A leg cuff swings freely at the tip of a robot's arm, and this is its pivot. Datum: the arm's face, positive toward the leg.

In the arm are two 6002 bearings (15 × 32 × 9) at −12 to −3 and −30 to −21, with a spacer between. An M5 screw and washer clamp them from the far end. A load cell, 50 in diameter, seats at +14; it has a 20 mm pilot recess and four M5 threads on a 36 circle. Between 0 and +6 lie a friction washer of 19.4 bore and a wave spring, 34 to 44 across, which presses on your part at +6. An encoder ring of 69.05 bore, 6 wide, goes round it from +6. An 8 mm stop pin stands at radius 28.

The leg loads it with 240 N across the axis, at +90. Make 100 a year, two per robot.

The load hangs well outside the bearings. At the middle of the front one, 240 N × 97.5 mm is 23.4 N m, and a 15 mm shaft sees 71 MPa. 303 stainless takes that and turns well, so shaft and flange are one piece, turned from both ends.

A 19 mm shoulder bears on the front bearing's inner ring and guides the friction washer. The flange is 69 across and 8 thick, from 6 to 14: its rim carries the encoder ring and its face the load cell, centred by a 2 mm high spigot.

The cell's four screws come from the arm's side, right under the wave spring. Their holes are therefore countersunk, so the spring lies on a flat face. The stop pin's hole, 8.1 for bonding, lies between two of them.

The thin end stops at −29.5, half a millimetre inside the rear bearing, so the end washer clamps the rings.

The model, in OpenSCAD:

```openscad
// Cuff shaft.

$fn = 180;

STOP_PIN_D = 8;
STOP_PIN_HOLE = STOP_PIN_D + 0.1;
END_THREAD = 11;
CELL_SINK = 11.2;
CELL_Z = 14;
CELL_SCREW_R = 18;
SWING_PIN_R = 28;
FLANGE_D = 69;
FLANGE_Z = 6;
PITCH = 0.8;  // M5
CLEAR = 5.5;  // M5
eps = 0.01;

module drill(d, depth) {
    translate([0, 0, -eps])
        cylinder(d = d, h = depth + eps);
}

// A blind thread, with its core drilled three pitches further.
module tap(size, pitch, depth) {
    drill(size, depth);
    drill(size - pitch, depth + 3 * pitch);
}

// A 90 degree countersink or lead-in at the mouth of a hole.
module sink(d, deep) {
    translate([0, 0, -eps])
        cylinder(r1 = d / 2 + eps, r2 = d / 2 - deep, h = deep + eps);
}

SWING_PIN_ANGLE = 45;
// (radius, z) points
CUFF_SHAFT = [
    [0, -29.5],
    [7, -29.5],
    [7.5, -29],
    [7.5, -3],
    [9.5, -3],
    [9.5, FLANGE_Z],
    [FLANGE_D / 2, FLANGE_Z],
    [FLANGE_D / 2, CELL_Z],
    [9.98, CELL_Z],
    [9.98, CELL_Z + 1.5],
    [9.48, CELL_Z + 2],
    [0, CELL_Z + 2]
];

// Its flange carries the load cell
module cuff_shaft() {
    difference() {
        rotate_extrude()
            polygon(CUFF_SHAFT);

        translate([0, 0, CUFF_SHAFT[0][1]])
            tap(5, PITCH, END_THREAD);

        for (angle = [0 : 90 : 270])
            rotate([0, 0, angle])
                translate([CELL_SCREW_R, 0, FLANGE_Z]) {
                    drill(CLEAR, CELL_Z);
                    sink(CELL_SINK, 3);
                }

        rotate([0, 0, SWING_PIN_ANGLE])
            translate([SWING_PIN_R, 0, FLANGE_Z])
                drill(STOP_PIN_HOLE, CELL_Z);
    }
}

cuff_shaft();
```
